- Closes the ends of the pivot pins on a lifting arm and clamps the joint.
- Pin: 25 mm, with an M10 thread in its end. The end lies 0.5 to 2.5 mm below the surface of the plate around it.
- Plate: its hole is 30 mm at most pivots and 25 mm at one. The part must bear on the plate, not on the pin.
- One piece also holds a bearing's inner ring, 30 mm bore and 34 mm across its face, on a shaft.
- Load: the pull of a tightened M10 screw, about 20 kN.
- Sleeves and hoses brush past, so nothing sharp may stand out.
- Damp, dusty hall.
- 550 a year, all alike.

The part has to span a 30 mm hole and still have enough rim to press on. At 38 mm outside, less a small edge chamfer, the rim covers 37 to 30 mm, or 368 mm². The 20 kN makes 54 MPa there, and about 100 MPa on the bearing's narrower ring, which mild steel takes.

The screw is sunk so that its head doesn't catch sleeves. A countersink 22.4 across and 5.7 deep needs a thick washer; 8 mm leaves 2.3 under the cone. The outer edge has a 3 mm bevel for the same reason.

At 550 a year one shape for every place pays, so the size suits the larger hole and serves the 25 mm one as well. Each is turned from bar, countersunk and parted off in one chucking, then zinc plated.

The part in FreeCAD (millimetres):

```python
"""Small end washer."""

import FreeCAD as App
import Part
from FreeCAD import Vector

CLEAR = {3: 3.4, 4: 4.5, 5: 5.5, 6: 6.6, 8: 9, 10: 11, 12: 13.5, 16: 17.5}
SINK = 2.24  # head of an ISO 10642 screw, in diameters
EDGE = 0.5  # lead-in on turned edges
WASHER_T = 8
WASHER_SMALL = 38
WASHER_BEVEL = 3


def half_section(points):
    corners = [Vector(x, 0, z) for x, z in points]
    return Part.Face(Part.makePolygon(corners + corners[:1]))


def washer_flank(d):
    return [(d / 2 - EDGE, 0), (d / 2, EDGE), (d / 2, WASHER_T - WASHER_BEVEL), (d / 2 - WASHER_BEVEL, WASHER_T)]


d = WASHER_SMALL
hole_r = CLEAR[10] / 2
sink_r = SINK * 10 / 2

# the 90 degree countersink is as deep as it is wide
section = half_section([
    (hole_r, 0),
    *washer_flank(d),
    (sink_r, WASHER_T),
    (hole_r, WASHER_T - (sink_r - hole_r)),
])

result = section.revolve(Vector(0, 0, 0), Vector(0, 0, 1), 360)
Part.show(result)
```
